In a robot's spring balancer this rod draws a piston down a closed can against coil springs, with up to 14.4 kN. The can hangs from an upper pin and the rod ends in an eye on a lower pin; the pins are 1,029 to 1,307 mm apart. The can's head ends 95 mm below the upper pin. The piston's back stands 30 mm above the rod's end, and the eye's joint face is 75 mm above the lower pin. The innermost spring leaves a bore of 82 mm, in which the rod needs 5 mm all round for a guide. The rod slides through a bush and a wiper in the can's bottom, in a hosed-down cell. One per robot, 600 a year.

The shortest position sets the length: 1,029 − 95 − 30 − 75 = 829 mm. At 825 mm the piston stops about 4 mm short of the head.

The pull alone would allow a much thinner rod; 70 mm gives only 3.7 MPa. The diameter comes from the piston's joint. Three M12 threads on a 40 mm circle, 25 mm deep, share the load at 4.8 kN each and leave 9 mm of metal outside them. In the spring's bore, 6 mm remain all round for the guide.

Ground S355 bar comes to size and welds well to the eye, so it is only sawn, turned at one end and tapped. Hard chrome protects the surface that runs through wiper and bush. The tapped end has a cone 4 mm long at 20°, which opens the wiper's lip as the rod is pushed in.

The part in CadQuery (millimetres):

```python
"""Piston rod, from its tapped end at z = 0; z points down, toward the lower pin."""

from math import radians, tan
import cadquery as cq

PITCH = {4: 0.7, 5: 0.8, 6: 1, 8: 1.25, 10: 1.5, 12: 1.75, 16: 2, 20: 2.5, 24: 3}
DRILL_POINT = 0.3
LIP_LEAD, ROD_TAPER = 4, 20  # what is pushed through a lip enters it on a cone


def tap_drill(d, pitch=None):
    return round(d - (pitch or PITCH[d]), 1)


PISTON_ROD = 70
ROD_LENGTH = 825


def drilled_depth(depth, pitch):
    """How far the drill's full diameter goes."""
    return depth + 3 * pitch


def tapped(d, depth):
    """What one tapped hole takes away, going up from z = 0."""
    r, core, deep = d / 2, tap_drill(d) / 2, drilled_depth(depth, PITCH[d])
    return (
        cq.Workplane("XZ")
        .polyline([
            (0, -1), (r, -1), (r, depth), (core, depth),
            (core, deep), (0, deep + 2 * core * DRILL_POINT),
        ])
        .close()
        .revolve(360, (0, 0), (0, 1))
    )


screw_hole = tapped(12, 25).val()
PISTON_ROD_HOLES = (
    cq.Workplane("XY")
    .polarArray(40 / 2, 0, 360, 3)
    .eachpoint(lambda loc: screw_hole.moved(loc))
)
ROD_NOSE = [(PISTON_ROD / 2 - LIP_LEAD * tan(radians(ROD_TAPER)), 0), (PISTON_ROD / 2, LIP_LEAD)]
profile = [(0, 0), *ROD_NOSE, (PISTON_ROD / 2, ROD_LENGTH), (0, ROD_LENGTH)]

result = (
    cq.Workplane("XZ")
    .polyline(profile)
    .close()
    .revolve(360, (0, 0), (0, 1))
    .cut(PISTON_ROD_HOLES)
)
```
